Design the plate on which a gas cylinder stands beside a welding cart. The cylinder weighs 60 kg, is 219 mm across, and its axis is 134 mm from the cart's side wall; it is set down by hand, sometimes hard. Three steel tubes, 40 mm wide and 80 mm apart between centres, reach out from under the cart and are welded beneath the plate, the middle one in line with the cylinder. Their tops end 215.5 mm from the wall. A 3 mm steel strip will be bent round the free edges and welded on, to keep the cylinder's foot from sliding off. People walk past, and the cart goes through narrow gates, so the plate should stick out no more than it must. 150 a year.

The cylinder's far side is 134 + 109.5 = 243.5 mm from the wall. The plate reaches 250 mm, which leaves 6.5 mm before the strip. It is also 250 mm wide, with 15.5 mm to spare on each side for setting the cylinder down.

The outer corners have a radius of 100 mm. They follow the cylinder, catch no legs, and let the strip go round in one piece with easy bends.

S235 welds readily to the tubes, and 4 mm is enough because the tubes leave only 40 mm gaps. If the whole 589 N sat in the middle of one gap, on 100 mm of width, the stress would be 589 × 40 / 4 / 267 = 22 MPa. It is worse beyond the tubes' ends, when the cylinder lands on its outer edge, 243.5 - 215.5 = 28 mm past them: on the same width, 589 × 28 / 267 = 62 MPa. A hard landing may multiply that 235 / 62 = 3.8 times before the steel yields, without counting the strip, which stiffens this edge.

The plate is flat and has no holes, so laser cutting finishes it.

The model, in FreeCAD:

```python
"""Shelf."""

import math

import FreeCAD as App
import Part
from FreeCAD import Vector

SHELF_OUT = 250
SHELF_W = 250
SHELF_CORNER = 100
SHELF_T = 4

half = SHELF_W / 2
mid = SHELF_CORNER * math.sqrt(0.5)  # from a corner's centre to the middle of its arc
cx = -SHELF_OUT + SHELF_CORNER
cy = half - SHELF_CORNER

outline = Part.Wire([
    Part.LineSegment(Vector(0, -half, 0), Vector(0, half, 0)).toShape(),
    Part.LineSegment(Vector(0, half, 0), Vector(cx, half, 0)).toShape(),
    Part.Arc(Vector(cx, half, 0), Vector(cx - mid, cy + mid, 0), Vector(-SHELF_OUT, cy, 0)).toShape(),
    Part.LineSegment(Vector(-SHELF_OUT, cy, 0), Vector(-SHELF_OUT, -cy, 0)).toShape(),
    Part.Arc(Vector(-SHELF_OUT, -cy, 0), Vector(cx - mid, -cy - mid, 0), Vector(cx, -half, 0)).toShape(),
    Part.LineSegment(Vector(cx, -half, 0), Vector(0, -half, 0)).toShape(),
])

result = Part.Face(outline).extrude(Vector(0, 0, SHELF_T))
Part.show(result)
```
